A battery compartment in a pool toy has to stay dry to 2 m and survive many openings by parents. The seal lies in a groove that runs round the bay as a rounded rectangle, 1.9 mm wide and 1.12 mm deep, with its inner edge 51.1 x 24.2 mm and 3.2 mm corner radii. Small ribs in pairs narrow the groove to 1.25 mm at twelve places. The door's rim, 1.3 mm wide, closes level with the groove's mouth. One small screw and a hook pull the door shut, so the seal may push back with no more than 50 N in all. It faces downward when the door is off and mustn't fall out. Chlorinated water, sun and hand cream are to be expected; 200,000 a year.

Low push and good recovery after long squeezing call for soft silicone, 30 Shore A. I use a round cord, because it starts to seal along a narrow line and needs little force.

At 1.5 mm in diameter, the cord is squeezed by (1.5 - 1.12) / 1.5 = 25 per cent. It fills 1.77 of the groove's 2.13 mm², so the rubber has room to spread. I estimate a push of 42 N over its 151 mm length, to be checked on the first parts. The cord is also wider than the 1.25 mm between the ribs, which pinch it and keep it in when the groove faces down.

I mould it as a closed ring to the groove's centre line, 53 x 26.1 mm with corners of 4.15 mm radius. A cut cord would need a glued joint, which is a likely leak. The mould parts at the cord's middle, so the flash line touches neither the groove's floor nor the door's rim.

The part in build123d (millimetres):

```python
"""Door gasket."""

from build123d import *

CELL_L = 44.3
STRIP = 0.4
CELL_SPRING = dict(wire=0.4, outer=3.6, active_coils=4, free_length=5.6, fitted_length=3.6)
BAY_REAR, BAY_HALF, BAY_R, BAY_WALL = 28, 10.9, 2, 1.2
BAY_FRONT = BAY_REAR + CELL_L + CELL_SPRING["fitted_length"] + 2 * STRIP
CORD = 1.5
GROOVE_W = 1.9
GASKET_OUT = BAY_WALL + GROOVE_W / 2


def bay_plan(grow, front=None):
    """The battery bay's outline, grown all round; front moves its front end."""
    rear, front = BAY_REAR - grow, front or BAY_FRONT + grow
    with BuildSketch() as plan:
        with Locations(((rear + front) / 2, 0)):
            RectangleRounded(front - rear, 2 * (BAY_HALF + grow), BAY_R + grow)
    return plan.sketch


with BuildPart() as gasket:
    with BuildSketch(Plane.YZ):
        with Locations((BAY_HALF + GASKET_OUT, 0)):
            Circle(CORD / 2)
    with BuildLine():
        add(bay_plan(GASKET_OUT).moved(Location((-(BAY_REAR + BAY_FRONT) / 2, 0))).edges())
    sweep()

result = gasket.part
```
